Needed: the anchor that two strap loops hook round, at each side of the back plate of a lifting-aid suit. 400 a year, two per suit.

- The plate has three M5 threads in a vertical line. From the lowest, the others are 35 and 65 mm up.
- Spacers 8 mm across and 5 mm long hold the anchor off the plate.
- A latex loop 25 mm wide goes round it between the lower two screws. A webbing loop 20 mm wide goes round it between the upper two.
- In the worst stoop the webbing pulls it away from the plate with 530 N, and the latex with about 170 N.
- The loops slide and flex on it at every bend, so it must not cut or chafe them.
- The latex loop is fitted over the anchor's free lower end.
- Outdoor use.

Straps that work back and forth want a round edge, and flat bar can be bought with one. So the anchor is a length of 12 × 4 mm bar with edges of 1.9 mm radius, sawn to 79 mm. It needs three 5.5 mm holes and no milling.

The webbing's span is the hard one. With 530 N spread over 20 mm between screws 30 mm apart, the strip bends with 2.65 N m. Its rounded section has a modulus of about 28 mm³, so it sees some 95 MPa against the 240 MPa yield of 6061-T6.

The ends stand only 7 mm past the outer holes, so the stretched latex can be drawn over the lower end. Tumbling takes off the burrs that would fray a strap, and anodising keeps the surface hard and clean.

The model, in FreeCAD:

```python
"""Band strip. Round-edged flat bar: the latex loop and, above it, the webbing loop go round it. y is up, and the lowest hole lies at y = -133.5."""

import FreeCAD as App
import Part
from FreeCAD import Vector

NARROW = 25
M5_CLEAR = 5.5
BAND_Z = -116
CHECK_WIDTH = 20
KEEPER_RIB = 9
CHANNEL_PLAY = 1
CHECK_Z = BAND_Z + (NARROW + CHECK_WIDTH) / 2 + CHANNEL_PLAY + KEEPER_RIB
RIB_LEVELS = [z + way * (width + CHANNEL_PLAY + KEEPER_RIB) / 2 for z, width, way in ((BAND_Z, NARROW, -1), (BAND_Z, NARROW, 1), (CHECK_Z, CHECK_WIDTH, 1))]
STRIP = 4
STRIP_WIDTH = 12
STRIP_EDGE = 1.9
STRIP_END = 7

length = RIB_LEVELS[-1] - RIB_LEVELS[0] + 2 * STRIP_END
strip = Part.makeBox(STRIP_WIDTH, length, STRIP, Vector(-STRIP_WIDTH / 2, RIB_LEVELS[0] - STRIP_END, -STRIP / 2))
strip = strip.makeFillet(STRIP_EDGE, [e for e in strip.Edges if e.BoundBox.YLength > length / 2])
holes = [Part.makeCylinder(M5_CLEAR / 2, STRIP + 2, Vector(0, z, -STRIP / 2 - 1)) for z in RIB_LEVELS]
strip = strip.cut(holes)

result = strip
Part.show(result)
```
